This part ends the travel of an exoskeleton's hip, which swings from 28 degrees back to 92 forward. Radii are from the joint's axis, angles from straight up. On the fixed ring's face stand two hardened 6 m6 pins, 16 proud, at radius 37.5 and at 25 and 39 degrees. The swinging arm passes 1 mm from that face. It has a groove 16.5 wide and 16 deep on a mean radius of 33.75, with end corners of R3.5. The groove spans 206 degrees, centred straight up when the leg is straight, and turns toward the pins in flexion. A buffer fills the last 27 degrees at each end. First contact should come 1 degree beyond the range. A stalled drive presses with 90 N m; a leg swinging in at full speed gives an estimated 260. The other hip is mirrored. We need 200 a year.

Between the buffers, 152 degrees of groove are free. Less 120 of travel and 1 at each end, the block spans 30 degrees, from 17 to 47. It is 15.5 wide and 16.5 thick, which leaves 0.5 to the groove's sides and floor. Its R3 corners follow the groove's.

At 260 N m the buffer pushes with 260 / 0.03375 = 7.7 kN. The pins sit on a radius 3.75 larger, so they also resist a turning moment, and the more heavily loaded one carries about 5 kN. On a hole 6 wide and 16 deep that is 52 MPa, easy for 7075. One weak spot is the 1 mm of wall outside each hole. The worse one is the pins. With the load spread over their 16 mm, 5 kN acts 8 mm from the ring's face and bends a pin there with 40 N m. On a section modulus of 21.2 mm³ that is 1900 MPa, close to the 2000 or so at which a pin of 60 HRC yields. The block's seat on the ring and the compound relieve the pins somewhat, but I don't count on that. Before the series, one stop must be loaded with 260 N m in each direction, and its pins must stay straight. If they bend, longer buffers must soften the blow, and the arm's groove must grow by as much at each end, or they would cut into the travel.

I mill it from plate, with outline and holes in one set-up. The holes are 6.03, so the block slides over the pins and is held by retaining compound. They go right through and are chamfered on both faces, so the same block, turned over, serves the other hip.

CAD program (FreeCAD, mm):

```python
"""Hip stop block."""

import math
import FreeCAD as App
import Part
from FreeCAD import Vector

DOWEL_FREE = 6.03
RING_T = 12
ARM_Z = (-28, -7)
STOP_R = 37.5
STOP_PINS = (8, 22)
STOP_ARC = 150
STOP_TRACK_R, STOP_GROOVE_W, STOP_GROOVE_DEPTH, STOP_CORNER, STOP_PLAY = 33.75, 16.5, 16, 3.5, 0.5
STOP_BLOCK_H = STOP_GROOVE_DEPTH - STOP_PLAY - ARM_Z[1] - RING_T / 2
HIP_RANGE = (-28, 92)
Z = Vector(0, 0, 1)


def polar(r, angle, z=0):
    return Vector(r * math.cos(math.radians(angle)), r * math.sin(math.radians(angle)), z)


def drill(shape, spots, face, d, depth):
    """Holes that start at the spots, in a face that looks along `face`."""
    return shape.cut([Part.makeCylinder(d / 2, depth, p, face * -1) for p in spots])


def lead_in(shape, spots, face, d, size=0.5):
    return shape.cut([Part.makeCone(d / 2 + size, d / 2, size, p, face * -1) for p in spots])


def stop_faces(travel):
    """The stop block's ends, as angles from y: the upper one ends the flexion, the lower one the extension."""
    return travel[1] - STOP_ARC / 2, travel[0] + STOP_ARC / 2


def stop_pins(travel, hand, z):
    return [polar(STOP_R, 90 + hand * (stop_faces(travel)[0] + angle), z) for angle in STOP_PINS]


def stop_sector(width, first, last, height):
    """A stretch of the stop's track between two angles from y, centred on z = 0. Its corners follow those of the groove."""
    z = -height / 2
    r_in, r_out = STOP_TRACK_R - width / 2, STOP_TRACK_R + width / 2
    start, end = 90 + first, 90 + last
    inner = Part.makeCircle(r_in, Vector(0, 0, z), Z, start, end)
    outer = Part.makeCircle(r_out, Vector(0, 0, z), Z, start, end)
    wire = Part.Wire([
        inner,
        Part.makeLine(polar(r_in, end, z), polar(r_out, end, z)),
        outer,
        Part.makeLine(polar(r_out, start, z), polar(r_in, start, z)),
    ])
    sector = Part.Face(wire).extrude(Vector(0, 0, height))
    # only the upright edges have their centres at mid-height
    corners = [e for e in sector.Edges if abs(e.CenterOfMass.z) < 1e-4]
    return sector.makeFillet(STOP_CORNER - (STOP_GROOVE_W - width) / 2, corners)


travel = HIP_RANGE

part = stop_sector(STOP_GROOVE_W - 2 * STOP_PLAY, *stop_faces(travel), STOP_BLOCK_H)
part = drill(part, stop_pins(travel, 1, STOP_BLOCK_H / 2), Z, DOWEL_FREE, STOP_BLOCK_H)
for s in (-1, 1):
    part = lead_in(part, stop_pins(travel, 1, s * STOP_BLOCK_H / 2), Z * s, DOWEL_FREE, 0.3)

result = part
Part.show(result)
```
